Design the case of a hand-driven valve gearbox, for outdoor use. Datum: mounting face and stem axis; x right, y rear, z up.

- Valve: 55 × 3 recess; four M8 bolts on 70 mm at 45°, reaching z 9.4.
- Gear: 31.95 journal from z -1 to a shoulder at 22.5, with a 28 × 2 O-ring at z 3; swings 35.5 radius, up to 49.2.
- Worm along x at y -45, z 30: 29.8 across, 43.7 long with its 24 mm washers, lowered in 6 mm forward. Thrust 5.9 kN.
- Shaft: 13.95, from the left to x 34; seal 14 × 24 × 7.
- Rear wall, z 30: M8 stop screws at x ±24.5 reaching y 11, 7.8 kN each; M16 gland at x 0.
- Switch plate, 39 wide, y 26 to 63.5, underside z 19: M4 at (±14, 57); earth M4 at (0, 57).
- Cover gasket at z 49: M5 at (±34.5, -66), (±34.5, 73.5), (±36.5, 22).
- Front: M6 bonding screw at x -24.5, z 43.

4,000 yearly.

An open tub in ductile iron can be sand cast joint-down over one core, with 6 mm walls, draft and 2 mm of stock at the joint. It is then milled from five sides and epoxy coated outside only, with the mounting face, spigot, joint, bores, threads and the bonding screw's seat masked: a coat there would close the 0.05 mm running fits and insulate the screw.

The 54.9 mm spigot is 2 mm high, so it centres in the recess without touching bottom. The 32 mm journal bore has a 1 mm chamfer to admit the gear's seal. Bolt holes are blind under cast caps, so they open no path for water.

Solid iron either side of the worm carries its thrust. Two milled faces 44 mm apart leave 0.3 mm of end play, and the floor below them holds the washers in line for the shaft. The pocket runs on to y -69, which gives the worm room to go in ahead of the gear. Both 14 mm shaft bearings are bored from the left; the far one is blind and needs no seal. A shelf in the rear bay carries the switch plate, and the stop screws have about 14 mm of thread in the rear wall.

The part in FreeCAD (millimetres):

```python
"""Housing."""

import FreeCAD as App
import Part
from FreeCAD import Vector
from math import cos, radians, sin, sqrt, tan

STOCK = 2  # on the machined faces of sand castings
DRAFT, LEAD_IN = 1.5, 1  # LEAD_IN: the chamfer of a bore that takes a seal or a shoulder
STEM_PLAY = 0.1
BOLT_CIRCLE = 70
PILOT_D = 55
PILOT_H = 2
BOX_W, BOX_FRONT, BOX_REAR, BOX_CORNER, BULGE_D, BOX_DRAFT = 86, -79, 82, 3, 95, 1.1
UNDERSIDE, JOINT_Z, CHIN_R, FOOT_D = 4.5, 49, 25, 91
WALL, FLOOR_Z, BAY_END, NICHE_W = 6, 12, 66, 28
POCKET_W, POCKET_FRONT = 41, -69  # the worm's pocket is packed with EP grease
BOLT_TAP_DEPTH, BOLT_CAP_D, BOLT_CAP_Z = 13.5, 13, 18.5  # the mounting bolts' holes are blind
THRUST_X, THRUST_FLOOR, THRUST_R, THRUST_L = 22, 17.8, 6, 28  # the floor holds the washers in line for the shaft
GEAR_SEAT_D, GEAR_SEAT_Z, SHELF_W, SHELF_FROM, SHELF_Z = 44, 22.5, 40, 50, 19
WORM_Y, WORM_Z = -45, 30
SEAL_D = 24
SEAL_X = -35.2
SHAFT_BORE_END = 36
STOP_X = 24.5
SPOT_D = 18
GLAND_SPOT_D = 24
SPOT_Y = 80
EARTH_X, EARTH_Y, EARTH_Z = -24.5, -77.3, 43  # outside terminal for a bonding lead
EARTH_SPOT_D = 9
EARTH_DEPTH = 11.5
CORNER_SCREWS = [(x, y) for x in (-34.5, 34.5) for y in (-66, 73.5)]
SIDE_SCREWS, SIDE_BOSS_D = [(-36.5, 22), (36.5, 22)], 12
COVER_SCREWS = CORNER_SCREWS + SIDE_SCREWS
COVER_TAP_DEPTH, SHELF_TAP_DEPTH = 14, 10
JOURNAL_D = 32
SHAFT_D = 14
PLATE_SCREWS = [(-14, 57), (14, 57)]
CASE_EARTH = (0, 57)
EARTH_FLAT_END = 71


def polar(r, angle):
    return (r * cos(radians(angle)), r * sin(radians(angle)))


def slope(length, angle=DRAFT):
    return length * tan(radians(angle))


BOLTS = [polar(BOLT_CIRCLE / 2, 45 + 90 * k) for k in range(4)]


def edges_within(shape, low, high):
    """The edges that lie wholly in the box from low to high."""
    box = App.BoundBox(*low, *high)
    return [e for e in shape.Edges if box.isInside(e.BoundBox)]


def outline(right):
    """A closed wire, symmetrical about y, from the arcs (centre, start, end) of its right half."""

    def flip(v):
        return Vector(-v.x, v.y, 0)

    arcs = right + [(flip(c), flip(end), flip(start)) for c, start, end in reversed(right)]
    edges = []
    for k, (centre, start, end) in enumerate(arcs):
        r = (start - centre).Length
        middle = centre + (start + end - centre * 2).normalize() * r
        edges.append(Part.Arc(start, middle, end).toShape())
        following = arcs[(k + 1) % len(arcs)][1]
        if not end.isEqual(following, 1e-6):
            edges.append(Part.LineSegment(end, following).toShape())
    return Part.Wire(edges)


def drafted(wire, top, depth, angle=DRAFT):
    """A wire at the height top, drawn down by depth and narrowing by angle."""
    lower = wire.makeOffset2D(-slope(depth, angle), 2).Wires[0]
    return Part.makeLoft(
        [wire.translated(Vector(0, 0, top)), lower.translated(Vector(0, 0, top - depth))], True
    )


def room_outline(niche=True):
    """Worm pocket, gear room, switch bay and the niche for the gland."""
    niche_end = BOX_REAR - WALL - 3
    gear_r, boss_r = BULGE_D / 2 - WALL, SIDE_BOSS_D / 2
    pocket_x, bay_x, niche_x = POCKET_W / 2, BOX_W / 2 - WALL, NICHE_W / 2
    boss = Vector(*SIDE_SCREWS[1], 0)

    # pocket's mouth into the gear room
    r = 7
    mouth = Vector(pocket_x + r, -sqrt((gear_r + r) ** 2 - (pocket_x + r) ** 2), 0)
    mouth_end = mouth * (gear_r / (gear_r + r))

    # fillets on both sides of the screw's boss
    f = 4
    reach = boss_r + f
    d = boss.Length
    along = ((gear_r - f) ** 2 - reach**2 + d**2) / (2 * d)
    across = sqrt((gear_r - f) ** 2 - along**2)
    before = (boss * along + Vector(boss.y, -boss.x, 0) * across) * (1 / d)
    before_start = before * (gear_r / (gear_r - f))
    boss_start = boss + (before - boss) * (boss_r / reach)
    after = Vector(bay_x - f, boss.y + sqrt(reach**2 - (bay_x - f - boss.x) ** 2), 0)
    boss_end = boss + (after - boss) * (boss_r / reach)

    arcs = [
        (
            Vector(pocket_x - r, POCKET_FRONT + r, 0),
            Vector(pocket_x - r, POCKET_FRONT, 0),
            Vector(pocket_x, POCKET_FRONT + r, 0),
        ),
        (mouth, Vector(pocket_x, mouth.y, 0), mouth_end),
        (Vector(0, 0, 0), mouth_end, before_start),
        (before, before_start, boss_start),
        (boss, boss_start, boss_end),
        (after, boss_end, Vector(bay_x, after.y, 0)),
        (
            Vector(bay_x - r, BAY_END - r, 0),
            Vector(bay_x, BAY_END - r, 0),
            Vector(bay_x - r, BAY_END, 0),
        ),
    ]
    if niche:
        n = 3.4
        arcs += [
            (
                Vector(niche_x + n, BAY_END + n, 0),
                Vector(niche_x + n, BAY_END, 0),
                Vector(niche_x, BAY_END + n, 0),
            ),
            (
                Vector(niche_x - n, niche_end - n, 0),
                Vector(niche_x, niche_end - n, 0),
                Vector(niche_x - n, niche_end, 0),
            ),
        ]
    return outline(arcs)


def housing_form():
    top = JOINT_Z + STOCK
    x = BOX_W / 2
    rectangle = Part.makePolygon(
        [
            Vector(-x, BOX_FRONT, 0),
            Vector(x, BOX_FRONT, 0),
            Vector(x, BOX_REAR, 0),
            Vector(-x, BOX_REAR, 0),
            Vector(-x, BOX_FRONT, 0),
        ]
    )
    form = drafted(rectangle, top, top - UNDERSIDE, BOX_DRAFT)
    underside = min(form.Faces, key=lambda f: f.CenterOfMass.z)
    form = form.makeFillet(CHIN_R, [min(underside.Edges, key=lambda e: e.CenterOfMass.y)])
    # all corners below the joint, without the two lines where the chin runs out
    corners = [
        e
        for e in form.Edges
        if e.CenterOfMass.z < top - 1 and (abs(e.CenterOfMass.x) > 1 or e.CenterOfMass.y > 0)
    ]
    form = form.makeFillet(BOX_CORNER, corners)
    foot_z = -PILOT_H - STOCK
    bulge = Part.makeCone(FOOT_D / 2, BULGE_D / 2, top - foot_z, Vector(0, 0, foot_z))
    form = form.fuse(bulge).removeSplitter()
    # the seam between the box and the bulge
    return form.makeFillet(3, edges_within(form, (-46, -47, 0), (46, 47, top + 1)))


def housing_room():
    """The cored room, with the gear's seat, the switch plate's shelf and the bolts' caps standing on its floor."""
    top = JOINT_Z + STOCK
    r, floor = BOLT_CAP_D / 2, FLOOR_Z - 0.1
    cap_h = BOLT_CAP_Z - floor
    cap = Part.makeCylinder(r + 3, floor).fuse(
        Part.makeCone(r + slope(cap_h, 3), r, cap_h, Vector(0, 0, floor))
    )
    cap = cap.makeFillet(
        2.2, [e for e in cap.Edges if isinstance(e.Curve, Part.Circle) and e.Curve.Radius < r + 1]
    )

    room = drafted(room_outline(niche=False), top, top - FLOOR_Z)
    room = room.makeFillet(2.5, min(room.Faces, key=lambda f: f.CenterOfMass.z).Edges)
    # the niche is open only above the shelf
    niche = drafted(room_outline(), top, top - FLOOR_Z).common(
        Part.makeBox(SHELF_W, 40, JOINT_Z, Vector(-SHELF_W / 2, SHELF_FROM, SHELF_Z))
    )
    room = room.fuse(niche).removeSplitter()

    side = Part.makeBox(2 * BOX_W, 200, 100, Vector(-BOX_W, POCKET_FRONT - 1, FLOOR_Z - 1))
    side = side.makeFillet(
        CHIN_R - WALL,
        [e for e in side.Edges if e.BoundBox.YMax < POCKET_FRONT and e.BoundBox.ZMax < FLOOR_Z],
    )
    room = room.common(side)

    seat_r = GEAR_SEAT_D / 2 - 0.5
    seat = Part.makeCone(seat_r + slope(GEAR_SEAT_Z, 2), seat_r, GEAR_SEAT_Z, Vector(0, 0, STOCK))
    room = room.cut(seat)
    seat_foot = edges_within(room, (-23, -23, FLOOR_Z - 1), (23, 23, FLOOR_Z + 1))
    room = room.makeFillet(3, seat_foot)

    x, front, rear = SHELF_W / 2, SHELF_FROM, SHELF_FROM + 40
    shelf = outline(
        [
            (Vector(x - 4, front + 4, 0), Vector(x - 4, front, 0), Vector(x, front + 4, 0)),
            (Vector(x - 4, rear - 4, 0), Vector(x, rear - 4, 0), Vector(x - 4, rear, 0)),
        ]
    )
    room = room.cut(drafted(shelf, SHELF_Z + STOCK, SHELF_Z, -3))
    # the shelf's foot on the floor, and its joint with the rear wall and the niche
    x = SHELF_W / 2 + 2
    shelf_foot = edges_within(
        room, (-x, SHELF_FROM - 1, FLOOR_Z - 0.5), (x, BAY_END, FLOOR_Z + 0.5)
    )
    shelf_rear = edges_within(
        room, (-x, BAY_END - 5, FLOOR_Z - 0.5), (x, BOX_REAR - WALL, SHELF_Z + STOCK + 0.5)
    )
    room = room.makeFillet(2, shelf_foot + shelf_rear)
    for bolt_x, bolt_y in BOLTS:
        room = room.cut(cap.translated(Vector(bolt_x, bolt_y, 0)))
    return room


def slot(x, y, z, length):
    """A cutter along y with round ends, open to the top."""
    half = length / 2 - THRUST_R
    middle = Part.makeBox(2 * THRUST_R, 2 * half, JOINT_Z, Vector(x - THRUST_R, y - half, z))
    ends = [Part.makeCylinder(THRUST_R, JOINT_Z, Vector(x, y + s * half, z)) for s in (-1, 1)]
    return middle.multiFuse(ends).removeSplitter()


housing = (
    housing_form()
    .cut(housing_room())
    .common(Part.makeBox(300, 300, JOINT_Z, Vector(-150, -150, 0)))
    .fuse(Part.makeCylinder((PILOT_D - STEM_PLAY) / 2, PILOT_H, Vector(0, 0, -PILOT_H)))
    .removeSplitter()
)

# gear seat and journal
housing = housing.cut(Part.makeCylinder(GEAR_SEAT_D / 2, 5, Vector(0, 0, GEAR_SEAT_Z)))
housing = housing.cut(
    Part.makeCylinder(JOURNAL_D / 2, GEAR_SEAT_Z + PILOT_H + 1, Vector(0, 0, -PILOT_H - 1))
)
housing = housing.cut(
    Part.makeCone(JOURNAL_D / 2, JOURNAL_D / 2 + LEAD_IN, LEAD_IN, Vector(0, 0, GEAR_SEAT_Z - LEAD_IN))
)

# switch plate's shelf, with the flat for the earth screw
plate = Part.makeBox(
    SHELF_W + 12,
    BAY_END - 1 - SHELF_FROM + 8,
    JOINT_Z,
    Vector(-SHELF_W / 2 - 6, SHELF_FROM - 8, SHELF_Z),
)
plate = plate.makeFillet(THRUST_R, [e for e in plate.Edges if e.BoundBox.ZLength > 1])
housing = housing.cut(plate)
housing = housing.cut(slot(*CASE_EARTH, SHELF_Z, 2 * (EARTH_FLAT_END - CASE_EARTH[1])))

# thrust washers
for side in (-1, 1):
    housing = housing.cut(
        slot(side * (THRUST_X - THRUST_R), WORM_Y, THRUST_FLOOR, THRUST_L + 2 * THRUST_R)
    )

# tapped holes for the mounting bolts, the cover and the switch plate
for x, y in BOLTS:
    housing = housing.cut(Part.makeCylinder(8 / 2, BOLT_TAP_DEPTH, Vector(x, y, 0)))
for x, y in COVER_SCREWS:
    housing = housing.cut(
        Part.makeCylinder(5 / 2, COVER_TAP_DEPTH, Vector(x, y, JOINT_Z - COVER_TAP_DEPTH))
    )
for x, y in [*PLATE_SCREWS, CASE_EARTH]:
    housing = housing.cut(
        Part.makeCylinder(4 / 2, SHELF_TAP_DEPTH, Vector(x, y, SHELF_Z - SHELF_TAP_DEPTH))
    )

# worm shaft and its seal
housing = housing.cut(
    Part.makeCylinder(SHAFT_D / 2, BOX_W, Vector(SHAFT_BORE_END, WORM_Y, WORM_Z), Vector(-1, 0, 0))
)
seal_mouth = Vector(-BOX_W / 2, WORM_Y, WORM_Z)
housing = housing.cut(
    Part.makeCylinder(SEAL_D / 2, BOX_W / 2 + SEAL_X, seal_mouth, Vector(1, 0, 0))
)
housing = housing.cut(
    Part.makeCone(SEAL_D / 2 + LEAD_IN, SEAL_D / 2, LEAD_IN, seal_mouth, Vector(1, 0, 0))
)

# stop screws and cable gland
for x, thread, spot in ((-STOP_X, 8, SPOT_D), (STOP_X, 8, SPOT_D), (0, 16, GLAND_SPOT_D)):
    rear = Vector(x, SPOT_Y, WORM_Z)
    housing = housing.cut(Part.makeCylinder(spot / 2, 5, rear, Vector(0, 1, 0)))
    housing = housing.cut(
        Part.makeCylinder(thread / 2, SPOT_Y - BAY_END + 3, rear, Vector(0, -1, 0))
    )

# earth terminal
earth = Vector(EARTH_X, EARTH_Y, EARTH_Z)
housing = housing.cut(Part.makeCylinder(EARTH_SPOT_D / 2, 5, earth, Vector(0, -1, 0)))
housing = housing.cut(Part.makeCylinder(6 / 2, EARTH_DEPTH, earth, Vector(0, 1, 0)))

result = housing.removeSplitter()
Part.show(result)
```
